With this hand knob the operator sets how hard a lid presses: 16 positions, 22.5° apart, with a stop at each end. It needs about 0.4 N m and gets wiped with lab cleaners.

Datum: the knob's axis and its underside, 0.5 mm above a flat roof. Round the spindle a fixed bush, Ø22, stands 0.4 mm out of the roof, which leaves 0.1 mm under the knob.
- Spindle: shoulder Ø18 at the underside, then a seat of Ø13.95, 12.5 long. A ring, Ø26 × 4, is drawn down by a central screw and must clamp the knob against the shoulder.
- A cap stands on the ring: Ø26 at its foot, then a rim of Ø38 from 6 to 8.5 mm above the ring.
- A sprung Ø4 ball in the roof pushes up at radius 41.
- A fixed Ø4 pin, opposite the ball, stands 7.5 mm up at radius 30. It should stop the knob.
- Scale marks on the roof, one for each position, start at radius 46.5, and the setting must be readable against them. The mark for the lightest pressure is in line with the ball; the others follow anticlockwise, seen from above.

We build 150 a year.

Nearly every surface is round about one axis, so the knob is turned from 6061-T6 bar; groove and holes are milled afterwards.

At its foot it is Ø90, just inside the scale. It tapers to Ø66 at 25 mm height with a 5 mm rounded edge, which is easy to grip and to wipe. A set screw in a radial M3 thread near the foot serves as pointer.

The web round the Ø14 bore is 13 mm thick, 0.5 mm more than the spindle's seat is long. The ring therefore clamps the knob and not the spindle's end. Above it, a Ø27 pocket clears the ring, and a Ø38.4 recess takes the cap's rim.

Sixteen Ø3 dents at radius 41 catch the ball. The stop pin runs in an arc-shaped groove 11 mm deep. Its ends are set so that the pin meets them after exactly 15 steps, 337.5°. The groove is 14 mm wide, more than the pin needs.

CAD program (CadQuery, mm):

```python
"""Knob."""

import math
import cadquery as cq


def polar(radius, degrees):
    return radius * math.cos(math.radians(degrees)), radius * math.sin(math.radians(degrees))


KNOB_D, KNOB_TOP_D, KNOB_H, KNOB_ROUND, KNOB_CAP_D, KNOB_CAP_T, POINTER_Z = 90, 66, 25, 5, 38, 2.5, 5.5
KNOB_STEPS = 15
KNOB_STEP = 22.5
DETENT_R = 41
DETENT_D = 3
KNOB_RANGE = KNOB_STEPS * KNOB_STEP
STOP_R, STOP_PIN_D, STOP_GROOVE_W, STOP_GROOVE_DEPTH = 30, 4, 14, 11
KNOB_WEB = 13
RING_D = 26
SPINDLE_SEAT = 14

KNOB_CAP_SEAT = KNOB_H - KNOB_CAP_T + 0.3
POINTER_R = KNOB_D / 2 - (POINTER_Z - 1) * (KNOB_D - KNOB_TOP_D) / 2 / (KNOB_H - 1)
STOP_LEAD = math.degrees(2 * math.asin((STOP_GROOVE_W - STOP_PIN_D) / 4 / STOP_R))  # the pin runs so far past the centres of the groove's ends


def knob_body():
    bore, room, seat = SPINDLE_SEAT / 2, RING_D / 2 + 0.5, KNOB_CAP_D / 2 + 0.2
    return (
        cq.Workplane("XZ")
        .polyline([(bore, 0), (KNOB_D / 2, 0), (KNOB_D / 2, 1), (KNOB_TOP_D / 2, KNOB_H), (seat, KNOB_H), (seat, KNOB_CAP_SEAT),
                   (room, KNOB_CAP_SEAT), (room, KNOB_WEB), (bore, KNOB_WEB)])
        .close()
        .revolve(360, (0, 0, 0), (0, 1, 0))
        .edges(">Z").edges(cq.selectors.RadiusNthSelector(-1))
        .fillet(KNOB_ROUND)
    )


def stop_groove():
    start, end = 180 - KNOB_RANGE + STOP_LEAD, 180 - STOP_LEAD
    middle = (start + end) / 2
    half = STOP_GROOVE_W / 2
    inner, outer = STOP_R - half, STOP_R + half
    tip_r, tip_angle = math.hypot(STOP_R, half), math.degrees(math.atan2(half, STOP_R))
    return (
        cq.Workplane("XY")
        .moveTo(*polar(inner, start))
        .threePointArc(polar(inner, middle), polar(inner, end))
        .threePointArc(polar(tip_r, end + tip_angle), polar(outer, end))
        .threePointArc(polar(outer, middle), polar(outer, start))
        .threePointArc(polar(tip_r, start - tip_angle), polar(inner, start))
        .close()
        .extrude(STOP_GROOVE_DEPTH)
    )


# a detent hole with its drill point
detent = (
    cq.Workplane("XZ")
    .polyline([(0, 0), (DETENT_D / 2, 0), (DETENT_D / 2, 1.51), (0, 1.51 + 0.3 * DETENT_D)])
    .close()
    .revolve(360, (0, 0, 0), (0, 1, 0))
    .val()
)
detents = (
    cq.Workplane("XY")
    .pushPoints([polar(DETENT_R, -k * KNOB_STEP) for k in range(KNOB_STEPS + 1)])
    .eachpoint(lambda loc: detent.moved(loc))
)

pointer_hole = cq.Workplane("YZ", origin=(POINTER_R + 1, 0, POINTER_Z)).circle(3 / 2).extrude(-8)  # it runs out in the groove

knob = (
    knob_body()
    .cut(stop_groove())  # the stop pin runs in this groove
    .cut(detents)
    .cut(pointer_hole)
)

result = knob
```
